Design the upright shaft that turns a lit propeller on a toy robot's head; 300,000 a year. It runs at 1,250 rpm and also carries current from a brush.

Heights are from the underside of the lower bearing.
- Lower bearing: 0 to 1.7 mm. Upper bearing: 6.7 to 8.2. Both are split, so the shaft is laid in sideways. It must be held up and down at the lower one.
- A loose drive gear has its underside at −8.0 mm. Gear and spring above it fill 6.6 mm, and the spring pushes 4 N up against the shaft.
- The brush bears at 10.8.
- The propeller's hub grips from 21.7 and must stop at 29.7.
- A lamp board 4.6 mm wide lies at 32.6 to 33.4 and is soldered to the shaft.
- A fixed pin crosses below, its top at −10.3.

Bores will follow your diameters. A child may press 50 N down on a blade's tip, 40 mm out.

The blade load decides the diameter: 50 × 40 = 2,000 N mm. At 3 mm that is 755 MPa, which hardened 23MnB4 carries. At 2.5 mm it would be 1,300 MPa and the shaft would stay bent.

Cold heading makes the form from wire, all but the two clip grooves and the knurl, which are rolled in afterwards. The first blow extrudes a 2 mm tail and the second upsets a collar. Turning would cut away most of a 6.4 mm bar.

The collar, 6.4 mm across and 1.2 mm thick, lies 0.2 mm under the lower bearing. It stops upward movement and takes the spring. A clip in a 2.5 mm groove just above that bearing carries the shaft. A second groove near the lower end holds the gear's clip. Both grooves lie where little of the blade's bending moment is left.

The step to the tail, at 29.7 mm, stops the hub. A light press on smooth wire can work loose in a plastic hub, so the shaft has a straight knurl from 26 to 29 mm, rolled in with the grooves. Its 24 ridges are 3.2 mm across their crests and bite 0.1 mm deep into a bore that fits the wire. Lower down, a knurl would weaken the shaft where the blade's full moment acts. The tail passes the narrow board and ends 1.3 mm above it for solder. Nickel plating helps the solder and the brush.

The part in CadQuery (millimetres):

```python
"""Propeller shaft. z = 0 is its lower end, 9.6 mm below the underside of the lower bearing.

Constants ending in _Z are heights in the robot, where that underside is at 161.8.
"""

import math

import cadquery as cq

PROP_Z = 195.5
PROP_SHAFT_D, PROP_SHAFT_Z, PROP_COLLAR_D, PROP_COLLAR_Z = 3, (152.2, 196.5), 6.4, (160.4, 161.6)
PROP_TAIL_D, PROP_STEP_Y = 2, -4  # the hub stops on the step; the board is soldered to the end of the tail, clear of the hub's seat
PROP_KNURL_D, PROP_KNURL_Z, PROP_KNURL_RIDGES = 3.2, (187.8, 190.8), 24  # across the crests, which bite into the hub's bore
CLIP_GROOVE_D = 2.5
CLIP_T = 0.4
CLIP_PLAY = 0.1
MODULE = 0.5
SHIFT = 0.35
PINION_TEETH = 10
IDLER_TEETH = 40
PIN_CHAMFER = 0.2
MOTOR_Z = 138
IDLER_Z = MOTOR_Z + MODULE * (PINION_TEETH + IDLER_TEETH) / 2
PROP_CROWN_Z = IDLER_Z + MODULE * (PINION_TEETH / 2 + SHIFT + 1.25)
BEARING_RIBS = [(61.6, 63.6), (161.8, 163.5)]
CLIP_Z = (PROP_CROWN_Z - CLIP_T, BEARING_RIBS[1][1] + 0.1)  # under the crown gear, and on the rib that the propeller shaft's collar lies under


def collar(d, wide, low, high):
    return [(d / 2, low), (wide / 2, low), (wide / 2, high), (d / 2, high)]


def clip_grooves():
    """Along the propeller shaft. The spring holds the lower clip down in its groove, and the shaft hangs on the upper one."""
    low, high = (z - PROP_SHAFT_Z[0] for z in CLIP_Z)
    return [(low, low + CLIP_T + CLIP_PLAY), (high - CLIP_PLAY, high + CLIP_T)]


def propeller_collar():
    return collar(PROP_SHAFT_D, PROP_COLLAR_D, *(z - PROP_SHAFT_Z[0] for z in PROP_COLLAR_Z))


def propeller_blank(extra):
    """(radius, z) of the shaft before its grooves and knurl are rolled; extra is its collar."""
    r, tail, c = PROP_SHAFT_D / 2, PROP_TAIL_D / 2, PIN_CHAMFER
    step, length = PROP_Z + PROP_STEP_Y - PROP_SHAFT_Z[0], PROP_SHAFT_Z[1] - PROP_SHAFT_Z[0]
    return [(0, 0), (r - c, 0), (r, c), *extra, (r, step), (tail, step + r - tail), (tail, length - c), (tail - c, length), (0, length)]


def propeller_knurl():
    """Its outline. The flutes lie as far under the wire's surface as the crests stand over it."""
    crest = PROP_KNURL_D / 2
    points = []
    for k in range(PROP_KNURL_RIDGES):
        for r, part in ((crest, 0), (PROP_SHAFT_D - crest, 0.5)):
            angle = 2 * math.pi * (k + part) / PROP_KNURL_RIDGES
            points.append((r * math.cos(angle), r * math.sin(angle)))
    return points


low, high = (z - PROP_SHAFT_Z[0] for z in PROP_KNURL_Z)

shaft = (
    cq.Workplane("XZ")
    .polyline(propeller_blank(propeller_collar()))
    .close()
    .revolve(360, (0, 0), (0, 1))
)
for z0, z1 in [*clip_grooves(), (low, high)]:  # the last makes room for the knurl, which fills it below
    groove = cq.Workplane("XY").workplane(offset=z0).circle(PROP_SHAFT_D).circle(CLIP_GROOVE_D / 2).extrude(z1 - z0)
    shaft = shaft.cut(groove)

knurl = cq.Workplane("XY").workplane(offset=low).polyline(propeller_knurl()).close().extrude(high - low)

result = shaft.union(knurl)
```
